This piece closes the front of a drone's tilting camera and holds the camera module.

Coordinates in mm: x from the middle line, y rearward from the rotors' centre, z from the floor.
- Housing: its mouth is at y -91, centred on x 0, z 12. Outside it measures 21.9 x 16.5 with 2.9 corners and slightly bowed sides; the wall is 1.0 thick. The joint is glued.
- Module: body 6 x 6, 3 deep, with its front on y -91, centred at x -5.5, z 12. Its lens barrel is 4.0 across and stands 0.9 forward.
- A dark face plate, 0.5 thick, is stuck on the front and must lie protected at its edge.
- The camera swings about y -85, z 12. No point may be more than 11.5 from that axis, or it nears the floor.

Make 100,000 a year.

Everything here is stacked along y. A 1.1 mm plate covers the 0.9 mm lens barrel, which passes a 4.2 mm hole. Round the plate runs a rim 1 mm wide and 0.5 mm high, so the face plate lies flush inside it. The front then ends 7.6 mm ahead of the axis, and its upper and lower edges swing at √(7.6² + 8.2²) = 11.2 mm, inside the limit.

On the rear a spigot 1.5 mm deep enters the housing with 0.08 mm of clearance all round; it centres the piece while the glue sets. Four walls of the same depth form a 6.1 mm square pocket for the module, so the lens lines up with its hole without a jig.

Rim, spigot and pocket all point fore or aft, which a plain two-part mould can form. I use ABS, which glues well.

CAD program (CadQuery, mm):

```python
"""Camera bezel."""

from math import radians, tan
import cadquery as cq

THICK = 1
TILT_Y = -85
TILT_Z = 12
CAMERA_WIDE, CAMERA_HIGH, CAMERA_CORNER, CAMERA_BULGE, CAMERA_LEAN = 22.1, 16.7, 3, 0.45, 1
CAMERA_MOUTH = -91
BEZEL_PLATE = 1.1
BEZEL_RIM = 1
RIM_HIGH = 0.5
LENS_X = -5.5
LENS_D = 4.2
CHIP_SIDE = 6


def slope(angle):
    return tan(radians(angle))


def camera_outline(inset=0):
    """A rounded frame with slightly bowed sides, in x and z."""
    x, z = CAMERA_WIDE / 2 - inset, CAMERA_HIGH / 2 - inset
    u, v = x - CAMERA_BULGE, z - CAMERA_BULGE
    return (
        cq.Sketch()
        .arc((u, -v), (x, 0), (u, v))
        .arc((u, v), (0, z), (-u, v))
        .arc((-u, v), (-x, 0), (-u, -v))
        .arc((-u, -v), (0, -z), (u, -v))
        .assemble()
        .vertices()
        .fillet(CAMERA_CORNER - inset)
    )


def drafted_y(sketch, start, end, angle):
    """The sketch, true to size at y = start, narrowing by angle toward y = end."""
    plane = cq.Plane(origin=(0, start, TILT_Z), xDir=(1, 0, 0), normal=(0, end - start, 0))
    return cq.Workplane(plane).placeSketch(sketch).extrude(abs(end - start), taper=angle)


MOUTH_INSET = (TILT_Y - CAMERA_MOUTH) * slope(CAMERA_LEAN)

face, lip, half = CAMERA_MOUTH - BEZEL_PLATE, MOUTH_INSET + THICK + 0.08, CHIP_SIDE / 2 + 0.05

bezel = drafted_y(camera_outline(MOUTH_INSET), CAMERA_MOUTH, face - RIM_HIGH, CAMERA_LEAN)
bezel = bezel.cut(drafted_y(camera_outline(MOUTH_INSET + BEZEL_RIM), face - RIM_HIGH, face, 0))

spigot = drafted_y(camera_outline(lip), CAMERA_MOUTH, CAMERA_MOUTH + 1.5, 2).cut(
    drafted_y(camera_outline(lip + BEZEL_PLATE + 0.05), CAMERA_MOUTH, CAMERA_MOUTH + 2, 0)
)
bezel = bezel.union(spigot)

# the module's pocket
lens = cq.Workplane("XZ", origin=(LENS_X, CAMERA_MOUTH, TILT_Z))
outer = 2 * (half + BEZEL_PLATE)
bezel = (
    bezel.union(lens.rect(outer, outer).extrude(-1.5))
    .cut(lens.rect(2 * half, 2 * half).extrude(-2))
    .cut(lens.circle(LENS_D / 2).extrude(BEZEL_PLATE))
)

result = bezel
```
